A generator's muffler, about 2 kg, hangs on its inlet pipe and needs a second hold lower down. Design the piece between it and the engine.

Datum is an M8 thread in the engine, which opens through the flat rear face of a steel bulkhead. The muffler's front wall, 1.2 mm steel, is parallel to that face and 41.9 mm behind it. It is flat from 20 mm above the thread's axis upward. A cover's wall runs 19 mm below the axis.

In a van the set sees 5 g, and this piece takes half of the muffler's load: 50 N, up or down. The muffler reaches about 350 °C. It is bolted on as a finished assembly, so its position varies slightly. We build 20,000 a year.

Two parallel faces at different heights are joined most simply by a strip with two bends. The foot lies on the bulkhead, a shelf runs back, and a tongue about 40 mm high lies against the muffler, where it is welded. The foot ends 12 mm below the bolt, clear of the cover.

The strip is 30 mm wide and 2.28 mm thick. Its 50 N, 40 mm behind the foot, makes 2,000 N mm. Across the bolt hole, where 21 mm of width is left, that is 2,000 / 18.2 = 110 MPa. This is below yield for DC01 when cold, but not by much, so hot shaking has to be tested. The pipe carries the other half.

The 9 mm hole gives the M8 bolt 0.5 mm all round for the welded muffler's tolerance.

A compound die blanks and pierces it, then it is bent with an inner radius of one thickness and welded before painting.

The model, in OpenSCAD:

```openscad
/*
Muffler stay.

The origin is not at the M8 thread: the thread's axis runs along y at x = 0, z = 128,
and the bulkhead's rear face is at y = 101.52. y runs back to the muffler, z up.
*/

$fn = 96;
eps = 0.01;

CRANK = [-55, -30, 170];
CASE_L = 130;
MUFFLER = [24, 184, 210];
MUFFLER_DEPTH = 40;
MUFFLER_T = 1.21;
REAR_Y = CRANK[1] + CASE_L;
STAY_BOLT = [-30, 128];
STAY_T = 2.28;
SHIELD_T = 1.52;
HOOD_Y = REAR_Y + SHIELD_T;

MUFFLER_FACE = MUFFLER[1] - MUFFLER_T / 2 - MUFFLER_DEPTH;
STAY_W = 30;
STEP_Z = 160;
STEP_BOTTOM = STEP_Z - STAY_T / 2;
STEP_TOP = STEP_Z + STAY_T / 2;

// Bends with an inner radius of one thickness
hood_bend = [HOOD_Y + 2 * STAY_T, STEP_BOTTOM - STAY_T];
muffler_bend = [MUFFLER_FACE - 2 * STAY_T, STEP_TOP + STAY_T];

function arc(centre, r, from, to, steps = $fn / 4) = [
    for (i = [0 : steps])
        let (a = from + (to - from) * i / steps)
        centre + r * [cos(a), sin(a)]
];

// Z-shaped strip, seen from the side
module stay() {
    rotate([90, 0, 90])
        linear_extrude(STAY_W, center = true)
            polygon(concat(
                [
                    [HOOD_Y, STAY_BOLT[1] - 12],
                    [HOOD_Y + STAY_T, STAY_BOLT[1] - 12]
                ],
                arc(hood_bend, STAY_T, 180, 90),
                arc(muffler_bend, 2 * STAY_T, 270, 360),
                [
                    [MUFFLER_FACE, 200],
                    [MUFFLER_FACE - STAY_T, 200]
                ],
                arc(muffler_bend, STAY_T, 360, 270),
                arc(hood_bend, 2 * STAY_T, 90, 180)
            ));
}

// Bolt hole
module bolt_hole() {
    translate([0, HOOD_Y - eps, STAY_BOLT[1]])
        rotate([-90, 0, 0])
            cylinder(d = 9, h = STAY_T + 2 * eps);
}

difference() {
    stay();
    bolt_hole();
}
```
